- Open shell under a little fingertip that holds a touch element against the skin.
- Datum: the spine's outer face, at the shell's fingertip end.
- Element: 10 x 18 with 2 mm corners, centred 18.8 behind the datum, its underside 3.1 up.
- Its 0.7 cable drops to the spine 2.9 left of the middle, between 17 and 24 behind the datum.
- Spine: rubber, 9 wide, 2.3 thick, with a round end 13.5 behind the datum. It must stay free to bend for the first 5.4 mm inside the shell.
- The pad before it ends 30.2 behind the datum.
- Finger: radius 9.2 about an axis 12.4 up, with a 0.9 rubber liner between finger and shell. The nail stays bare.
- Load: 20 N pull in line with the finger; drops from 1 m.
- One for each unit, so 100 a year.

Spine and element are stacked, with only 0.8 between them, so the floor there is 0.8 thick and the shell's stiffness comes from its rounded 1.5 walls. They stop 7.1 above the datum, below the nail. Powder-printed PA12 makes this double-curved trough in one piece.

The shell is 29 long, which leaves 1.2 to the pad before it and about 1 of floor behind the element. The element's pocket is 10.3 x 18.3 and cuts straight sides into the round hollow, so that the element lies flat.

Underneath, a 9.3 channel takes the spine. In it stands a long stud with an undercut head that buttons into the rubber. It begins 5.4 inside the shell, so the spine can bend up to there. Its neck has about 12 mm2, and 20 N gives 1.6 MPa. A slot 1 wide and 7 long brings the cable up beside the stud. The outer rim is rounded by 0.5 where skin meets it.

CAD program (FreeCAD, mm):

```python
"""Little tip shell."""

import math
import FreeCAD as App
import Part
from FreeCAD import Vector

SPINE_W = 9
SPINE_THICK = 2.3
SPINE_PLAY = 0.15
STUD_W = 3.4
STUD_TOP = 1.05
STUD_HEAD = 0.6
STUD_BARB = 0.6
TAIL_X = -2.9
CHANNEL_W = 1
RAMP_SPAN = (-24, -17)
BEND_GAP = 0.6
PAD_R = 11.6
PAD_CROWN = 0.8
PAD_RIM = 7.1
PAD_CORNER = 3.5
PAD_EDGE = 0.5
TIP_WALL, TIP_DOME = 1.5, 16.5
ELEMENT_W, ELEMENT_LONG, ELEMENT_CORNER, ELEMENT_FROM_TIP, ELEMENT_FLOOR = 10, 18, 2, 27.8, 3.1
TIP_FREE = 6
LITTLE_TIP, LITTLE_SPINE_ON_TIP = 29, 15.5


def level(y):
    """The placement of an outline across a strip, y toward the skin; its x is the strip's x and its y the strip's z."""
    return App.Placement(Vector(0, y, 0), App.Rotation(Vector(1, 0, 0), 90))


def line(a, b):
    return Part.LineSegment(Vector(*a), Vector(*b)).toShape()


def arc(a, b, c):
    return Part.Arc(Vector(*a), Vector(*b), Vector(*c)).toShape()


def oblong(x0, x1, y0, y1, r=0):
    if not r:
        corners = [Vector(x0, y0), Vector(x1, y0), Vector(x1, y1), Vector(x0, y1), Vector(x0, y0)]
        return Part.Face(Part.makePolygon(corners))
    k = r * (1 - math.sqrt(0.5))
    return Part.Face(Part.Wire([
        line((x0 + r, y0), (x1 - r, y0)),
        arc((x1 - r, y0), (x1 - k, y0 + k), (x1, y0 + r)),
        line((x1, y0 + r), (x1, y1 - r)),
        arc((x1, y1 - r), (x1 - k, y1 - k), (x1 - r, y1)),
        line((x1 - r, y1), (x0 + r, y1)),
        arc((x0 + r, y1), (x0 + k, y1 - k), (x0, y1 - r)),
        line((x0, y1 - r), (x0, y0 + r)),
        arc((x0, y0 + r), (x0 + k, y0 + k), (x0 + r, y0)),
    ]))


def slot(wide, y0, y1):
    """A strip along y, round at both ends."""
    r = wide / 2
    return Part.Face(Part.Wire([
        line((r, y0 + r), (r, y1 - r)),
        arc((r, y1 - r), (0, y1), (-r, y1 - r)),
        line((-r, y1 - r), (-r, y0 + r)),
        arc((-r, y0 + r), (0, y0), (r, y0 + r)),
    ]))


def tongue(wide, start, tip):
    """A strip along y, square at start and round at tip."""
    centre = tip - math.copysign(wide / 2, tip - start)
    return Part.Face(Part.Wire([
        line((-wide / 2, centre), (-wide / 2, start)),
        line((-wide / 2, start), (wide / 2, start)),
        line((wide / 2, start), (wide / 2, centre)),
        arc((wide / 2, centre), (0, tip), (-wide / 2, centre)),
    ]))


def layer(outline, y0, y1):
    """An outline in a strip's x and z, from y0 to y1."""
    return outline.transformed(level(y0).toMatrix()).extrude(Vector(0, y1 - y0, 0))


def stud(z0, z1):
    """A long button with a lead-in on its head; the spine's pocket has the same shape."""
    head = layer(slot(STUD_W, z0, z1), STUD_TOP, STUD_TOP + STUD_HEAD)
    lead_in = [e for e in head.Edges if e.CenterOfMass.y < STUD_TOP + 0.01]
    head = head.makeChamfer(STUD_HEAD / 2, lead_in)
    neck = layer(slot(STUD_W - 2 * STUD_BARB, z0 + STUD_BARB, z1 - STUD_BARB), STUD_TOP + STUD_HEAD, SPINE_THICK)
    return head.fuse(neck)


def tip_stud(spine_on_tip, bend_at):
    return stud(bend_at + TIP_FREE, bend_at + BEND_GAP + spine_on_tip - (SPINE_W - STUD_W) / 2)


def pad_side(z0, z1):
    """A pad seen from the side, with its round corners."""
    side = App.Placement(Vector(0, 0, 0), App.Rotation(Vector(1, 1, 1), 120))
    return oblong(-2 * PAD_CORNER, PAD_RIM, z0, z1, PAD_CORNER).transformed(side.toMatrix())


def fingertip(wall, start):
    """The round of a fingertip, wall inside the shell's outside; the shell's apex is at z = 0."""
    axis = PAD_CROWN + PAD_R
    centre = -TIP_DOME * math.sqrt(1 - ((axis - PAD_RIM) / PAD_R) ** 2)
    r = PAD_R - wall
    apex = Vector(0, axis, centre + TIP_DOME - wall)
    side = Vector(-r, axis, centre)
    ellipse = Part.Ellipse(apex, side, Vector(0, axis, centre))
    dome = Part.ArcOfEllipse(ellipse, 0, math.pi / 2).toShape()
    rest = Part.makePolygon([side, Vector(-r, axis, start), Vector(0, axis, start), apex])
    profile = Part.Face(Part.Wire([dome] + rest.Edges))
    return profile.revolve(Vector(0, axis, 0), Vector(0, 0, 1), 180)


def element_outline(more=0):
    return oblong(-ELEMENT_W / 2 - more, ELEMENT_W / 2 + more, -ELEMENT_LONG / 2 - more, ELEMENT_LONG / 2 + more, ELEMENT_CORNER + more)


def element_room(top):
    outline = element_outline(0.15).translated(Vector(0, ELEMENT_LONG / 2 - ELEMENT_FROM_TIP, 0))
    return layer(outline, ELEMENT_FLOOR, top)


tip, spine_on_tip = LITTLE_TIP, LITTLE_SPINE_ON_TIP

outside = fingertip(0, -tip - 1)
above_floor = Part.makeBox(4 * PAD_R, 2 * PAD_R, tip + 20, Vector(-2 * PAD_R, ELEMENT_FLOOR, -tip - 10))
shell = outside.cut(fingertip(TIP_WALL, -tip - 2).common(above_floor))
pad = pad_side(-tip, 10).translated(Vector(-PAD_R - 1, 0, 0)).extrude(Vector(2 * (PAD_R + 1), 0, 0))
shell = shell.common(pad).removeSplitter()

rim_edges = []
for e in shell.Edges:
    middle = e.valueAt((e.FirstParameter + e.LastParameter) / 2)
    if middle.y > PAD_RIM - 0.01 or middle.z < PAD_CORNER - tip:
        if outside.Shells[0].distToShape(Part.Vertex(middle))[0] < 0.01:
            rim_edges.append(e)
shell = shell.makeFillet(PAD_EDGE, rim_edges)

shell = shell.cut(layer(tongue(SPINE_W + 2 * SPINE_PLAY, -tip - 1, spine_on_tip - tip + SPINE_PLAY), 0, SPINE_THICK))
shell = shell.fuse(tip_stud(spine_on_tip, -tip - BEND_GAP)).removeSplitter()
shell = shell.cut(element_room(PAD_RIM))
shell = shell.cut(layer(oblong(TAIL_X - CHANNEL_W / 2, TAIL_X + CHANNEL_W / 2, *RAMP_SPAN), 0, ELEMENT_FLOOR))

result = shell.removeSplitter()
Part.show(result)
```
